A thumb pushes this piece to the right to free a power module from its bay. It sits on the tip of a steel lever, 1 mm thick and 6.1 wide with a round end, that sticks out of the front panel. Take the panel's surface and the case's top as datums. The lever's upper side is 1.4 below the top, and it has a tapped M3 hole 6 mm out. Up to 2.2 out it is 8.2 wide, from 4.5 left of the hole to 3.7 right of it. It swings 10 degrees about an upright axis 26.5 behind the panel and 3.4 left of that hole. Below lies a mains inlet: its flange stands 1.5 out and its top edge is 5.7 down; its boss stands 4 out and is 6.95 down. Rise no higher than the case's top and stay within 20 mm of the panel. Expect shoves of 50 N. Annual quantity: 20,000.

It sits beside a mains inlet and is handled often, so I mould it in flame-retardant PC-ABS. The shape is a cap, 9.4 wide and 6.2 high, cored from below with 1.4 mm walls and roof and 1 degree of draft. It is open at the rear, where the lever enters. The core is about 0.3 wider than the lever's tip, so the walls keep the knob from turning and one countersunk screw holds it down.

The knob runs from 2.6 to 15.6 mm in front of the panel. The gap behind is needed: at 10 degrees the right rear corner swings back to about 0.75 from the panel. It then lies over the inlet's flange, so the underside is stepped up there and clears the flange by 0.7.

The left front corner, where the thumb pushes, has a radius of 6.5 and four grip ribs. The top is level with the case.

The part in OpenSCAD (millimetres):

```openscad
/*
Latch knob.

x runs right from the case's left side, y back from the panel's surface
and z up from the case's underside, so the case's top is at z = H.
*/

$fn = 96;
eps = 0.01;

W = 82;
H = 40.5;
T = 0.8;
RIM = H - T; // underside of the case's top sheet
CSK_HOLE = 3.8;
CSK_ANGLE = 120;
BUSH_L = 1.2;
BUSH_HEAD = [7, 0.5];
SHELF = RIM - BUSH_HEAD[1] - BUSH_L;
LEVER_T = 1;
LEVER_Z = SHELF + 0.1;
KNOB_X = [3.2, 12.6];
KNOB_Y = [-15.6, -2.6];
KNOB_Z = 34.3;
KNOB_ROUNDS = [6.5, 2.8];
KNOB_WALL = 1.4;
KNOB_STEP = [-4, 35.5];
KNOB_SCREW = [(KNOB_X[0] + KNOB_X[1]) / 2, -6];
KNOB_CSK = 6.4;
KNOB_TAPER = 1;
KNOB_FILLET = 0.7;

function arc(centre, r, start) =
    [for (i = [0 : $fn / 4])
        let (a = start + i * 360 / $fn)
        centre + r * [cos(a), sin(a)]];

module knob_plan(inset, rear) {
    left = [KNOB_X[0] + KNOB_ROUNDS[0], KNOB_Y[0] + KNOB_ROUNDS[0]];
    right = [KNOB_X[1] - KNOB_ROUNDS[1], KNOB_Y[0] + KNOB_ROUNDS[1]];
    polygon(concat(
        arc(left, KNOB_ROUNDS[0] - inset, 180),
        arc(right, KNOB_ROUNDS[1] - inset, 270),
        [[KNOB_X[1] - inset, rear], [KNOB_X[0] + inset, rear]]
    ));
}

// Thin slice of the plan with its upper face at z
module knob_slice(z, inset, rear) {
    translate([0, 0, z - eps])
        linear_extrude(eps)
            knob_plan(inset, rear);
}

module knob_body() {
    steps = 12;
    fillet_z = H - KNOB_FILLET;
    fillet_inset = (fillet_z - KNOB_Z) * tan(KNOB_TAPER)
        + KNOB_FILLET / cos(KNOB_TAPER);
    hull() {
        knob_slice(KNOB_Z + eps, 0, KNOB_Y[1]);
        for (i = [0 : steps]) {
            a = KNOB_TAPER + (90 - KNOB_TAPER) * i / steps;
            inset = fillet_inset - KNOB_FILLET * cos(a);
            knob_slice(fillet_z + KNOB_FILLET * sin(a), inset, KNOB_Y[1] - inset);
        }
    }
    // Grip ribs where the thumb pushes
    translate([KNOB_X[0] + KNOB_ROUNDS[0], KNOB_Y[0] + KNOB_ROUNDS[0], KNOB_Z])
        for (i = [0 : 3])
            rotate(195 + i * 52 / 3)
                translate([KNOB_ROUNDS[0] - 0.2, 0, 0])
                    cylinder(h = H - KNOB_Z - 1, r1 = 0.6, r2 = 0.45);
}

module cavity() {
    top = LEVER_Z + LEVER_T;
    inset = (top - KNOB_Z) * tan(KNOB_TAPER);
    hull() {
        knob_slice(KNOB_Z, KNOB_WALL, 0);
        knob_slice(top, KNOB_WALL + inset, -inset);
    }
}

module step() { // clears the inlet's flange
    rotate([90, 0, 90])
        linear_extrude(W)
            polygon([
                [KNOB_STEP[0] - 1, KNOB_Z],
                [KNOB_STEP[0] - 1, KNOB_Z - eps],
                [0, KNOB_Z - eps],
                [0, KNOB_STEP[1]],
                KNOB_STEP
            ]);
}

module screw_hole() {
    csk_depth = KNOB_CSK / 2 / tan(CSK_ANGLE / 2);
    translate([KNOB_SCREW[0], KNOB_SCREW[1], LEVER_Z])
        cylinder(h = H - LEVER_Z + eps, d = CSK_HOLE);
    translate([KNOB_SCREW[0], KNOB_SCREW[1], H - csk_depth])
        cylinder(
            h = csk_depth + eps,
            r1 = 0,
            r2 = (csk_depth + eps) * tan(CSK_ANGLE / 2)
        );
}

difference() {
    knob_body();
    cavity();
    step();
    screw_hole();
}
```
